- Left upright of the middle stage in a three-stage lift mast; 300 a year.
- Datum: its foot and its own centre line; sizes in mm.
- Inward, it carries two roller studs with 21.8 spigots, 10 long, at heights 80 and 950. They run in the inner stage's rail, whose centre line lies 14 further back.
- Outward, it guides the outer stage's rollers, 119.4 across and 23 wide. The upper one climbs to height 3,850. Each holds a side roller, 22 across and 28 long, that runs on the web.
- Each large roller presses with 20 kN, and a side roller with up to 5 kN: the load's middle lies up to 200 beside the mast's, and the rollers stand 870 apart.
- A crosshead lies on its top end, held by two M10 x 40 screws through 20 of plate, 45 before and behind the centre line. They lift the stage's own weight, 3.5 kN for both rails.
- A front plate and a rear cover join it to the stage's other upright.

A channel guides a roller between its flanges and leaves a web to weld studs to, so I use rolled mast channel, 150 x 40 x 15 mm. Its 120 mm inside gives the rollers 0.6 mm of play.

Contact pressure picks the steel. 20 kN on 21 mm of roller face presses with about 770 MPa, and a flat track first yields near 1.8 times its yield point. S355 would dent at 640 MPa. The 16MnCr5 channel, ordered at 450 MPa, holds to about 805. A side roller's 5 kN on its 28 mm presses the web with about 770 MPa too. Both margins are thin.

The rail is sawn to 3,915 mm, which keeps the climbing roller's rim 5 mm inside the end. Two 22 mm holes through the web, 14 mm off the centre line, place the studs; the spigots leave 5 mm of depth for weld. That weld is ground flush with the web, because the side rollers run over it with only 0.3 mm to spare.

The crosshead's M10 threads go 28 mm down into the web's end. It is welded preheated, and painted with its tracks masked.

The model, in OpenSCAD:

```openscad
// Left middle rail.

$fn = 96;

MAST_Z = 70;
RAIL_W = 150;
RAIL_H = 40;
RAIL_T = 15;
STAGE_X = [415, 401, 360];
STAGE_TOP = [3980, 3985, 4065];
STAGE_ROLLER_Z = [150, 1020];
PILOT = 22;
CROSSHEAD_SCREWS = [-45, 45];  // x from the middle of the rail
eps = 0.01;

stage = 1;
side = -1;

length = STAGE_TOP[stage] - MAST_Z;

module channel(width, height, wall) {
    half = width / 2;
    polygon([
        [-half, 0], [half, 0], [half, height], [half - wall, height],
        [half - wall, wall], [wall - half, wall], [wall - half, height], [-half, height]
    ]);
}

difference() {
    linear_extrude(length)
        channel(RAIL_W, RAIL_H, RAIL_T);

    // roller pilot holes through the web
    for (z = STAGE_ROLLER_Z)
        translate([side * (STAGE_X[stage - 1] - STAGE_X[stage]), -eps, z - MAST_Z])
            rotate([-90, 0, 0])
                cylinder(d = PILOT, h = RAIL_T + 2 * eps);

    // crosshead screw holes in the top end
    for (x = CROSSHEAD_SCREWS)
        translate([x, RAIL_T / 2, length - 28])
            cylinder(d = 10, h = 28 + eps);
}
```
